This part closes the rear half of a robot's lower body; 400 a year. Datum: the floor midway between the drive wheels, x forward, in mm.
- Body outline: 1,020 × 720, corners R110, ends bowed to R1,294.
- The front half meets it at x −58.
- The seam to the shell above lies at height 201, and the shell ends 1 mm over it. On both sides the seam drops from x −221 to height 80 at x −175, and runs on forward.
- Ground clearance: at least 30.
- Base plate inside: 715 wide.
- M5 threads on both sides at x −88, height 57.
- Welded inside this part: a foot on each side at x −215, and a post at each side of the hatch. All four are screwed to the base plate.
- A removable hatch fills the tail, 157 either side of centre, up to height 176.
- Right side: a stop-button dish in an 88 mm opening at x −308, height 201. People hit it with 300 N; a bracket welded inside this part passes this on to it.
- Left side: two 22 mm push buttons with 25 mm heads, at x −292 and −340, height 201. The shell has a notch of 19 mm radius round each.

Long pieces don't fit our deburring drum.

All the curves stand upright, so a flat blank can be rolled to shape without a press tool. I use 2 mm DC01, laser-cut with every opening in the flat, then rolled round both corners and the bowed end. Short 4 mm flats separate the two radii. The edges are brushed round before rolling, as the blank is too long for the drum. The finish is powder coat.

The lower edge is at 36 mm. The upper edge keeps 1 mm below the seam line and follows its dip, so forward of x −175 only a low strip is left to meet the front half. One 5.5 mm hole in each strip takes its screw.

The hatch opening has 1 mm of gap. A 23 mm band stays above it and ties the two sides together.

The push buttons sit right on the seam, where a straight edge would cut their holes in half. Two lobes of 17 mm radius rise there and give each 22.2 mm hole a full rim.

The stop button's 300 N is still open. It acts 153 mm above the base plate, which makes 46 N·m. If the flat side, 198 mm long from the corner to the dip, took this alone, it would see 46,000 / (198 × 2² / 6) = 348 MPa, and DC01 yields at 280 at most. The rolled corner close behind the opening takes a share that I can't work out by hand. So before the series is cut, a first skirt is screwed to its base plate and its stop button pushed with 300 N; the sheet must spring back.

The model, in FreeCAD:

```python
"""Rear skirt."""

import math
import FreeCAD as App
import Part
from FreeCAD import Vector

LENGTH, WIDTH, CORNER_R = 1020, 720, 110
BOW = 12  # the ends are bowed, and leave the corners at this angle
CLEARANCE, SEAM_Z, SEAM_GAP, SHELL_TOP = 36, 201, 2, 314
DIP = [(-221, SEAM_Z), (-175, 80)]  # the seam round the shell's tongue
DIP_R = 25
SKIRT_T, SKIRT_JOINT_X, SKIRT_SCREW_PITCH, SKIRT_SCREW_Z = 2, -58, 60, 57
ROLL_FLAT = 4  # a short flat between two rolled radii
HATCH_Y = 157
HATCH_TOP = 176
STOP_X = 308
DISH_OPENING = 88
BUTTON_X = (-292, -340)
BUTTON_LOBE_R = 17
CLEAR = {3: 3.4, 4: 4.5, 5: 5.5, 6: 6.6, 8: 9, 10: 11}


def sind(a):
    return math.sin(math.radians(a))


def cosd(a):
    return math.cos(math.radians(a))


def polar(r, a, x=0, y=0):
    return x + r * cosd(a), y + r * sind(a)


BOW_R = (WIDTH / 2 - CORNER_R - ROLL_FLAT * cosd(BOW)) / sind(BOW) + CORNER_R
BOW_X = LENGTH / 2 - BOW_R  # the centre of the front's bow


def bow_angle(y):
    return math.degrees(math.asin(y / BOW_R))


SKIRT_END_X = SKIRT_JOINT_X - 1 / 2
SKIRT_SCREW_X = SKIRT_JOINT_X - SKIRT_SCREW_PITCH / 2


def plan(inset, z):
    """The rear of the body's outline from above, drawn in by inset, from the joint on the right to the joint on the left."""
    r, bow_r, cy = CORNER_R - inset, BOW_R - inset, WIDTH / 2 - CORNER_R
    nose = LENGTH / 2 - inset
    bow_end = polar(bow_r, BOW, nose - bow_r)
    cx = bow_end[0] - ROLL_FLAT * sind(BOW) - r * cosd(BOW)
    corner = [polar(r, a, cx, cy) for a in (BOW, 45, 90)]

    def at(p, s):
        return Vector(-p[0], s * p[1], z)

    joint = (-SKIRT_END_X, cy + r)
    return [
        Part.LineSegment(at(joint, -1), at(corner[2], -1)).toShape(),
        Part.Arc(*[at(p, -1) for p in corner[::-1]]).toShape(),
        Part.LineSegment(at(corner[0], -1), at(bow_end, -1)).toShape(),
        Part.Arc(at(bow_end, -1), at((nose, 0), 1), at(bow_end, 1)).toShape(),
        Part.LineSegment(at(bow_end, 1), at(corner[0], 1)).toShape(),
        Part.Arc(*[at(p, 1) for p in corner]).toShape(),
        Part.LineSegment(at(corner[2], 1), at(joint, 1)).toShape(),
    ]


def band(outer, inner, z0, z1):
    """A wall between two insets of the body's outline."""
    right, left = [
        Part.LineSegment(
            Vector(SKIRT_END_X, s * (WIDTH / 2 - outer), z0),
            Vector(SKIRT_END_X, s * (WIDTH / 2 - inner), z0)).toShape()
        for s in (-1, 1)
    ]
    wire = Part.Wire(plan(outer, z0) + [left] + plan(inner, z0)[::-1] + [right])
    return Part.Face(wire).extrude(Vector(0, 0, z1 - z0))


def prism(points, height):
    """A solid from a closed polygon, extruded along height."""
    return Part.Face(Part.makePolygon(points + points[:1])).extrude(height)


def rear_fan(y, z0, z1):
    """The middle of the rear, y to each side, with ends square to the skirt."""
    points = [polar(BOW_R + r, 180 + s * bow_angle(y), -BOW_X) for r, s in ((-20, 1), (20, 1), (20, -1), (-20, -1))]
    return prism([Vector(px, py, z0) for px, py in points], Vector(0, 0, z1 - z0))


def seam(grow):
    """All that lies above the seam at the rear, seen from the side, grown by so much."""
    (x0, z0), (x1, z1) = DIP
    shift = grow * math.tan(math.atan2(z0 - z1, x1 - x0) / 2)
    top, bottom = (x0 - shift, z0 - grow), (x1 - shift, z1 - grow)
    outline = [(-LENGTH, z0 - grow), top, bottom, (0, z1 - grow), (0, 2 * SHELL_TOP), (-LENGTH, 2 * SHELL_TOP)]
    above = prism([Vector(x, -WIDTH, z) for x, z in outline], Vector(0, 2 * WIDTH, 0))
    for (x, z), radius in ((top, DIP_R - grow), (bottom, DIP_R + grow)):
        corner = [e for e in above.Edges if e.CenterOfMass.distanceToPoint(Vector(x, 0, z)) < 0.01]
        above = above.makeFillet(radius, corner)
    return above


def side_hole(left, x, z, d):
    """A cutter through the skirt's left or right side."""
    way = 1 if left else -1
    return Part.makeCylinder(d / 2, SKIRT_T + 2, Vector(x, way * (WIDTH / 2 + 1), z), Vector(0, -way, 0))


def skirt():
    half = band(0, SKIRT_T, CLEARANCE, SEAM_Z)
    half = half.cut(seam(SEAM_GAP / 2))
    half = half.cut(side_hole(False, -STOP_X, SEAM_Z, DISH_OPENING))
    for left in (True, False):
        half = half.cut(side_hole(left, SKIRT_SCREW_X, SKIRT_SCREW_Z, CLEAR[5]))
    return half


def make_rear_skirt():
    half = skirt().cut(rear_fan(HATCH_Y + 1, 0, HATCH_TOP + 1))
    lobes = [
        Part.makeCylinder(BUTTON_LOBE_R, SKIRT_T, Vector(x, WIDTH / 2, SEAM_Z), Vector(0, -1, 0))
        for x in BUTTON_X
    ]
    half = half.multiFuse(lobes).removeSplitter()
    for x in BUTTON_X:
        half = half.cut(side_hole(True, x, SEAM_Z, 22.2))
    return half.removeSplitter()


result = make_rear_skirt()
Part.show(result)
```
